The right arm of a robot hangs on this piece, which rides up and down a lead screw. Datum: the screw's axis and the arm's underside. A carriage plate stands 11.25 mm inboard, with M4 screws 15 mm either side, 26 and 58 mm down. The nut's 22 mm flange carries the piece from below, 66 mm down. Its 10.2 mm body and two 4.5 mm pins, 35 mm long on a 16 mm circle, point up. The nut must float 0.75 mm and sink 25 mm before 7 mm washers on the pins catch.

The shoulder axis is 110 mm out, 15 degrees forward. A 66 by 30 mm servo hangs there, its tabs 22 mm down. The arm is 50.8 mm high and its tail sweeps a 32 mm radius. A separate bearing plate closes the top at 52.5 mm. A jam puts 560 N fore and aft on the axis, above and below. Two panel sockets latch on 2 mm. Ten a year.

A jammed arm pushes the top of the axis one way and the bottom the other, which twists whatever joins them. So I put a solid pillar behind the arm's sweep, 60 mm wide and about 20 mm thick on average. The 560 N act roughly 70 mm from it: 39 N m, or about 6 MPa of shear.

Pillar, servo pocket, nut bore and socket wall in one piece suit powder-printed PA12, without tooling or supports. The lower prong is 10 mm thick and 44 mm wide, with a rib 12 mm deep behind the servo. The slope under the pillar ends 45 mm below the datum, 1 mm short of the rib's underside. Run on up to the prong, at 32 mm, it would cut this rib through at its root: 60 mm outboard of the screw only the prong's 10 mm would be left, where 22 mm are needed. The nut's bore is 11.7 mm and the pins' holes 6 mm, which gives the float. Counterbores from above leave a 10 mm ledge, so washers on 35 mm pins land after 25 mm. A 6 mm wall behind the arm is thinned to 2 mm at the sockets and stops 14 mm clear of the tail. A slotted lug takes the loom's tie.

CAD program (CadQuery, mm):

```python
"""Right fork."""

from math import cos, radians, sin
import cadquery as cq

PLATE = 3
WALL = 3
PLAY = 0.4  # each side, round what goes into a printed piece
WASHER = {3: (7, 3.2, 0.5), 4: (9, 4.3, 0.8), 5: (10, 5.3, 1), 6: (12, 6.4, 1.6)}  # ISO 7089
PANEL_T = 2  # Micro-Fit and Mini-Fit panel ears latch on this thickness
BAR = 25.4
RAIL = 20
SCREW_X = 49.3
RAIL_X = BAR / 2 + RAIL / 2
SEAT_W = 5
NUT_PCD = 16
NUT_D = 10.2
NUT_FLOAT = 0.75
NUT_PIN = (4.5, 35)
NUT_PIN_ANGLE = 45
NUT_DROP = 25  # washers on the pins stop the nut once it has sunk a finger's room (ISO 13854) below the fork
V_WHEEL_W = 2 * SEAT_W + 1  # across the stock wheel's two 625 bearings and the shim between them
ECCENTRIC_L = 6.35
SHIM_T = 0.5
SPACER_L = ECCENTRIC_L + SHIM_T
CARRIAGE_X = RAIL_X + V_WHEEL_W / 2 + SPACER_L - SCREW_X
FORK_L, FORK_YAW, FORK_W, FORK_Z = 110, 15, 44, (-32, -22)
ROOT_X, ROOT_Y, ROOT_Z, ROOT_HEEL = CARRIAGE_X + PLATE, 21, (-66, -18), 20
ROOT_HOLES = [(y, z) for y in (-15, 15) for z in (-58, -26)]
WEB_X = (30.5, 42.5)
CAP_Z = (52.5, 65)
PILLAR_X, PILLAR_Y = -60, 38  # about the shoulder axis: the pillar between the prongs, which takes the arm's moment in torsion
CAP_HOLES = [(37.5, -23), (37.5, 22), (49.5, 14)]
PRONG_TIP = (30, 4)
FORK_RIB = 12
CHEEK_X, CHEEK_T = -33, 6  # the wall behind the arm, flush with the pillar's back: its end stays 14 clear of the circle that the tube's tail sweeps
CHEEK_NOTCH = (-52, (-16, -10))  # way for the shoulder servo's lead: how far in, and its heights
FORK_SOCKETS = [(-50, 12), (-50, 32)]  # along the fork, height
TIE_LUG, TIE_SLOT = (6, 30, 14), (2, 5)  # for the loom
LEAD_WINDOW, LEAD_REBATE = (7.8, 13.4), (12, 19)  # panel cut-out of a 6-pin Micro-Fit housing, and the room for its ears behind the panel
BIG_X = (-50, 16)
BIG_W = 30
BIG_HOLES = [(x, y) for x in (-54.5, 20.5) for y in (-9, 9)]
BIG_NOTCH = (6, 8)

# At the shoulder axis, with x along the fork.
YAW = radians(FORK_YAW)
FORK = cq.Plane(
    origin=(FORK_L * cos(YAW), -FORK_L * sin(YAW), 0),
    xDir=(cos(YAW), -sin(YAW), 0),
    normal=(0, 0, 1),
)


def block(x, y, z, plane="XY"):
    """A box between pairs of limits; one number stands for a pair about zero."""
    spans = [sorted(v) if isinstance(v, (tuple, list)) else (-v, v) for v in (x, y, z)]
    return (
        cq.Workplane(plane)
        .pushPoints([tuple(lo for lo, _ in spans)])
        .box(*(hi - lo for lo, hi in spans), centered=False)
    )


def bore(points, z, d, length, plane="XY"):
    return cq.Workplane(plane).workplane(offset=z).pushPoints(points).circle(d / 2).extrude(length)


def ring(count, pcd, start=0):
    return [(pcd / 2 * cos(a := radians(start + 360 * k / count)), pcd / 2 * sin(a)) for k in range(count)]


def fork_plan(z, corners, radius=None):
    """A plan about the shoulder axis, cut off along the back of the web; radius rounds its two corners at the tip."""
    plan = (
        cq.Workplane(FORK)
        .workplane(offset=z[0])
        .polyline([(-FORK_L, -FORK_W / 2), *corners, (-FORK_L, PILLAR_Y)])
        .close()
        .extrude(z[1] - z[0])
    )
    if radius:
        plan = plan.edges("|Z").filter(lambda e: e.Center().x > FORK_L).fillet(radius)
    return plan.intersect(block((WEB_X[0], 2 * FORK_L), FORK_L, (z[0] - 1, z[1] + 1)))


def fork_plate(z, tip, radius):
    """A prong; its rear edge runs out to the pillar's full depth."""
    return fork_plan(z, [(tip, -FORK_W / 2), (tip, FORK_W / 2), (CHEEK_X, PILLAR_Y)], radius)


def pillar(z):
    return fork_plan(z, [(PILLAR_X, -FORK_W / 2), (PILLAR_X, PILLAR_Y)])


NUT_PINS = ring(2, NUT_PCD, NUT_PIN_ANGLE)


def shoulder_fork():
    """It rests on the lead nut by its own weight. Coming down on a table or a finger it stays there, with 18 N, until the washers on the nut's pins land in their counterbores."""
    (lug_t, lug_l, lug_h), lug_z = TIE_LUG, sum(z for _, z in FORK_SOCKETS) / 2
    part = (
        fork_plate(FORK_Z, *PRONG_TIP)
        .faces(">Z")
        .edges()
        .filter(lambda e: e.Center().x > WEB_X[0] + 1)
        .fillet(1.5)
    )
    part = part.union(block((ROOT_X, WEB_X[1]), ROOT_Y, ROOT_Z))
    part = part.union(pillar((ROOT_Z[0], CAP_Z[0])))

    # behind the servo
    rib_z = (FORK_Z[0] - FORK_RIB, FORK_Z[0])
    rib = fork_plate(rib_z, *PRONG_TIP).intersect(
        block((PILLAR_X, BIG_X[1]), (BIG_W / 2, BIG_W / 2 + FORK_W), (rib_z[0] - 1, rib_z[1] + 1), FORK)
    )
    part = part.union(rib)
    heel = (
        cq.Workplane("XZ")
        .polyline([(ROOT_HEEL, ROOT_Z[0]), (60, ROOT_Z[0]), (60, FORK_Z[0] - FORK_RIB)])
        .close()
        .extrude(FORK_W, both=True)
    )
    part = part.cut(heel)  # stays below the rib's underside
    part = part.union(block((WEB_X[0] + 3, WEB_X[1] - 3), (-15, -5), (CAP_Z[0], CAP_Z[0] + 3)))

    cheek = (PILLAR_Y - CHEEK_T, PILLAR_Y)
    part = part.union(block((PILLAR_X - 1, CHEEK_X), cheek, (FORK_Z[0], CAP_Z[0]), FORK))
    part = part.cut(block((CHEEK_NOTCH[0], CHEEK_X), cheek, CHEEK_NOTCH[1], FORK))
    part = part.union(
        block(
            (PILLAR_X - lug_t, PILLAR_X),
            (PILLAR_Y - 1, PILLAR_Y + lug_l),
            (lug_z - lug_h / 2, lug_z + lug_h / 2),
            FORK,
        )
    )
    part = part.cut(
        cq.Workplane(FORK)
        .pushPoints([(PILLAR_X - lug_t / 2, PILLAR_Y + lug_l - TIE_SLOT[1], lug_z)])
        .box(*TIE_SLOT, lug_h)
    )
    part = part.cut(
        cq.Workplane(FORK)
        .pushPoints([(x, sum(cheek) / 2, z) for x, z in FORK_SOCKETS])
        .box(LEAD_WINDOW[0], CHEEK_T, LEAD_WINDOW[1])
    )
    (socket_x, low), (_, high) = FORK_SOCKETS
    part = part.cut(
        block(
            (PILLAR_X + WALL, socket_x + LEAD_REBATE[0] / 2),
            (cheek[0], PILLAR_Y - PANEL_T),
            (low - LEAD_REBATE[1] / 2, high + LEAD_REBATE[1] / 2),
            FORK,
        )
    )
    part = part.cut(block((BIG_X[0] - PLAY, BIG_X[1] + PLAY), BIG_W / 2 + PLAY, (ROOT_Z[0], FORK_Z[1]), FORK))
    part = part.cut(block((BIG_X[0] - BIG_NOTCH[0], BIG_X[0]), BIG_NOTCH[1] / 2, (ROOT_Z[0], FORK_Z[1]), FORK))
    part = part.cut(bore(BIG_HOLES, FORK_Z[1], 4, -7, FORK))

    root_h, ledge = ROOT_Z[1] - ROOT_Z[0], NUT_PIN[1] - NUT_DROP
    nut_d = NUT_D + 2 * NUT_FLOAT
    part = part.cut(bore([(0, 0)], ROOT_Z[0], nut_d, root_h))
    part = part.cut(bore(NUT_PINS, ROOT_Z[0], NUT_PIN[0] + 2 * NUT_FLOAT, root_h))
    part = part.cut(bore(NUT_PINS, ROOT_Z[1], WASHER[3][0] + 2 * NUT_FLOAT, ledge - root_h))
    # A 90 degree cone at the hole's mouth.
    part = part.cut(cq.Workplane(obj=cq.Solid.makeCone(nut_d / 2 + 1, nut_d / 2, 1, cq.Vector(0, 0, ROOT_Z[0]))))
    part = part.cut(bore(ROOT_HOLES, ROOT_X, 5, 10, "YZ"))
    return part.cut(bore(CAP_HOLES, CAP_Z[0], 5, -11))


result = shoulder_fork()
```
